- Fixed part of a small robot arm's turning joint: it holds the turret's bearings above the base housing.
- Datum: turning axis, and the housing's top face as z = 0.
- Housing: 72 mm bore through a 4 mm top. M3 screws come from below on a 38.7 mm radius at ±42°, ±60° and ±150°, and two 3 mm dowels at ±51°.
- Bearings: two of 17 x 26 x 5, the upper flush with z = 19, with a spacer between the inner rings, 2.00 mm nominal and ground at assembly to suit the measured gap. Pressed in, the pair has 0.075 mm end play; drawn 0.015 mm further it is preloaded to about 150 N.
- Below them turn a 47 mm gear wheel, up to z = 5, and a pinion of 10 mm at 27.5 mm from the axis.
- The turret's disc starts at z = 20. From it hang a 5 mm stop pin at radius 18.5, at 0° in mid-travel and down to z = 16, and an oval wire duct, 16 x 9, at radius 28.5 on the opposite side.
- Travel ±90°, then a stop. Tilting moment 2.9 N m.
- 20 a year, dry room.

Both bearing seats must share one axis, so this is a turned part in 6061, with the seats cut in one chucking. They are 25.985 mm, a light press.

A lip of 2.09 mm parts the outer rings. It is nominally 0.09 mm longer than the inner spacer, which takes up the 0.075 mm play and adds the 0.015 mm of preload. The play scatters by more than that preload, so the spacer is ground to the gap between the inner rings, measured with the play taken up, less 0.015 mm.

The outside is 84 mm, with a 71.92 mm spigot for the housing. Below z = 7 the inside opens to 69 mm, because the pinion reaches out to radius 32.5 and needs 2 mm of air.

The wire duct passes through a milled slot 10.4 mm wide that sweeps 198°. The bearing hub then hangs on the remaining web, so I leave that 12 mm thick.

The stop pin runs in a groove 5.6 mm wide and 3.5 mm deep, which leaves 8.5 mm of the web and ends just past 90° each way. The M3 threads are 9 mm deep, in the 7.5 mm outer wall.

The model, in FreeCAD:

```python
"""Drum."""

import math
import FreeCAD as App
import Part
from FreeCAD import Vector


def polar(length, angle, start=(0, 0)):
    return (start[0] + length * math.cos(math.radians(angle)), start[1] + length * math.sin(math.radians(angle)))


PITCH = {2: 0.4, 2.5: 0.45, 3: 0.5, 4: 0.7, 5: 0.8, 8: 1.0}
LEAD = 0.3  # lead-in chamfer of seats and shaft ends
SLIP = 0.04  # comes off the shaft of a slip fit
PRESS = 0.01  # comes off the hole of a pressed-in dowel
DRUM_D, DRUM_H, DRUM_SPIGOT_D, DRUM_SPIGOT_H, DRUM_ROOM_D, DRUM_ROOM_H = 84, 19, 72, 2, 69, 7
DRUM_SCREW_R = 38.7
PLATE_SCREWS = [polar(DRUM_SCREW_R, a) for a in (-60, -42, 42, 60)]
PLATE_DOWELS = [polar(DRUM_SCREW_R, a) for a in (-51, 51)]
DRUM_SCREWS = [polar(DRUM_SCREW_R, a) for a in (-150, 150)]
LOOM_R = 28.5
LOOM_SWEEP = 198
DUCT_W = 9
STOP_R = 18.5
STOP_D = 5
STOP_DEPTH = 3.5
STOP_SWEEP = 182
SLEW_BEARING = (17, 26, 5)
SLEW_PRESS = 0.015
SLEW_PLAY, SLEW_PRELOAD = 0.075, 0.015  # end play of the pair as pressed in, and how much further the hub nut draws the inner rings together: about 150 N
HUB_JOURNAL_L = DRUM_H - DRUM_ROOM_H
SLEW_SPACER_L = HUB_JOURNAL_L - 2 * SLEW_BEARING[2]
SLEW_LIP_L = SLEW_SPACER_L + SLEW_PLAY + SLEW_PRELOAD
SLEW_LIP_Z = DRUM_H - SLEW_BEARING[2] - SLEW_LIP_L
UP = Vector(0, 0, 1)


def turned(outline):
    """A body of revolution about Z, from the (radius, z) corners of its section."""
    corners = [Vector(r, 0, z) for r, z in outline]
    section = Part.Face(Part.makePolygon(corners + corners[:1]))
    return section.revolve(Vector(0, 0, 0), UP, 360)


def arc_slot(radius, start, sweep, width, z, height):
    """A round-ended slot along an arc about Z, from z up by height."""
    def point(length, angle, centre=(0, 0)):
        return Vector(*polar(length, angle, centre), z)

    end, middle = start + sweep, start + sweep / 2
    inner, outer = radius - width / 2, radius + width / 2
    arcs = [
        Part.Arc(point(outer, start), point(outer, middle), point(outer, end)),
        Part.Arc(point(outer, end), point(width / 2, end + 90, polar(radius, end)), point(inner, end)),
        Part.Arc(point(inner, end), point(inner, middle), point(inner, start)),
        Part.Arc(point(inner, start), point(width / 2, start - 90, polar(radius, start)), point(outer, start)),
    ]
    return Part.Face(Part.Wire([arc.toShape() for arc in arcs])).extrude(UP * height)


def holes(spots, *steps, lead=0):
    """Stepped holes that go up from z = 0 at the spots; steps are (diameter, depth), lead is the chamfer of the mouth."""
    r = steps[0][0] / 2
    outline, top = [(0, 0)] + [(r + lead, 0)] * bool(lead), lead
    for d, depth in steps:
        outline += [(d / 2, top), (d / 2, depth)]
        top = depth
    cutter = turned(outline + [(0, top)])
    return [cutter.translated(Vector(x, y, 0)) for x, y in spots]


def tapped(spots, m, depth):
    """Blind threads, with the core drilled three pitches deeper."""
    return holes(spots, (m, depth), (m - PITCH[m], depth + 3 * PITCH[m]))


SLEW_SEAT_R, SLEW_LIP_R = (SLEW_BEARING[1] - SLEW_PRESS) / 2, SLEW_BEARING[1] / 2 - 1.2
DRUM_OUTSIDE = [(DRUM_SPIGOT_D / 2 - SLIP - LEAD, -DRUM_SPIGOT_H), (DRUM_SPIGOT_D / 2 - SLIP, LEAD - DRUM_SPIGOT_H), (DRUM_SPIGOT_D / 2 - SLIP, 0), (DRUM_D / 2, 0),
                (DRUM_D / 2, DRUM_H - 0.8), (DRUM_D / 2 - 0.8, DRUM_H)]
DRUM_UPPER_SEAT = [(SLEW_SEAT_R + LEAD, DRUM_H), (SLEW_SEAT_R, DRUM_H - LEAD), (SLEW_SEAT_R, DRUM_H - SLEW_BEARING[2]), (SLEW_LIP_R, DRUM_H - SLEW_BEARING[2])]
DRUM_INSIDE = [(DRUM_ROOM_D / 2, -DRUM_SPIGOT_H), (DRUM_ROOM_D / 2, DRUM_ROOM_H), (SLEW_SEAT_R + LEAD, DRUM_ROOM_H), (SLEW_SEAT_R, DRUM_ROOM_H + LEAD),
               (SLEW_SEAT_R, SLEW_LIP_Z), (SLEW_LIP_R, SLEW_LIP_Z)]

drum = turned(DRUM_OUTSIDE + DRUM_UPPER_SEAT + DRUM_INSIDE[::-1])
sweep_of_leads = arc_slot(LOOM_R, 180 - LOOM_SWEEP / 2, LOOM_SWEEP, DUCT_W + 1.4, 0, DRUM_H)
drum = drum.cut(sweep_of_leads)
sweep_of_pin = arc_slot(STOP_R, -STOP_SWEEP / 2, STOP_SWEEP, STOP_D + 0.6, DRUM_H, -STOP_DEPTH)
drum = drum.cut(sweep_of_pin)
drum = drum.cut(tapped(PLATE_SCREWS + DRUM_SCREWS, 3, 9))
drum = drum.cut(holes(PLATE_DOWELS, (3 - PRESS, 5.8), lead=LEAD))

result = drum
Part.show(result)
```
